A spring unit beside a robot's lower arm helps to lift it. This part stands out from the arm's flank and carries the unit's moving end.

- Datum: a machined round pad on the arm, 108 mm across, with a central bore of 40 mm, 6 mm deep, and four M10 threads, 15 mm deep, on an 80 mm circle.
- The outer end lies 73.65 mm above the pad, so that the spring unit runs parallel to the arm.
- There it takes a bearing stud: a 25 mm pilot, 4.5 mm long, a 32 mm collar that rests on the end face, and an M12 screw through its middle.
- The springs pull with up to 8.3 kN, square to the part's axis, 13.5 mm beyond the end face. The pull rises and falls with every cycle.
- One per robot, 150 a year.

This is a short cantilever under a pulsing side load, so it is thick at the root and slim at the tip. I turn it in one piece from C45.

A flange of 104 × 14 mm fits the pad, and a 39.95 mm spigot centres it in the bore. Four M10 screws hold it. Their 16 mm heads come within 32 mm of the axis, so the root can be 60 mm across and still clear them.

From 56 mm just above the flange the post tapers to 44 mm, with a 1 mm chamfer at the end. That leaves a 42 mm face under the stud's 32 mm collar. At the 56 mm section the load acts on 71 mm: 8.3 kN × 71 mm / 17,240 mm³ = 34 MPa, low for a load that repeats all day.

The end has a 25 mm pilot bore, 5 mm deep, so the stud's collar seats before its pilot touches bottom. Below it the M12 thread runs on to 26 mm from the end face.

CAD program (CadQuery, mm):

```python
"""Balancer post."""

import cadquery as cq

WALL = 6.35
ROD_BEARING = (25, 52, 15)
COLUMN_HALF = 205
CHEEK_FACE = COLUMN_HALF - WALL
PITCH = {12: 1.75}
CLEAR = {10: 11}

ROD_PIN_SINK = 4.5

POST_PAD = 125
POST_FLANGE, POST_FLANGE_T, POST_PCD, POST_SEAT = 104, 14, 80, 40
POST_L = CHEEK_FACE - POST_PAD
POST_PILOT = (POST_SEAT - 0.05) / 2
POST = [
    (POST_PILOT - 0.5, -5),
    (POST_PILOT, -4.5),
    (POST_PILOT, 0),
    (POST_FLANGE / 2, 0),
    (POST_FLANGE / 2, POST_FLANGE_T - 1),
    (POST_FLANGE / 2 - 1, POST_FLANGE_T),
    (30, POST_FLANGE_T),
    (28, POST_FLANGE_T + 2),
    (22, POST_L - 1),
    (21, POST_L),
]

piece = (
    cq.Workplane("XZ")
    .polyline([*POST, (0, POST_L), (0, -5)])
    .close()
    .revolve(360, (0, 0, 0), (0, 1, 0))
)

# screws
piece = (
    piece.copyWorkplane(cq.Workplane("XY", origin=(0, 0, POST_FLANGE_T)))
    .polarArray(POST_PCD / 2, 45, 360, 4)
    .hole(CLEAR[10])
)

# rod pin pilot, with its lead-in chamfer
piece = (
    piece.copyWorkplane(cq.Workplane("XY", origin=(0, 0, POST_L)))
    .hole(ROD_BEARING[0], ROD_PIN_SINK + 0.5)
    .faces(">Z")
    .edges(cq.selectors.RadiusNthSelector(0))
    .chamfer(0.5)
)

# rod pin screw: the blind tap is drilled on past its depth
piece = (
    piece.copyWorkplane(cq.Workplane("XY", origin=(0, 0, POST_L)))
    .hole(12, 26)
    .copyWorkplane(cq.Workplane("XY", origin=(0, 0, POST_L)))
    .hole(round(12 - PITCH[12], 1), 26 + 2 * PITCH[12])
)

result = piece
```
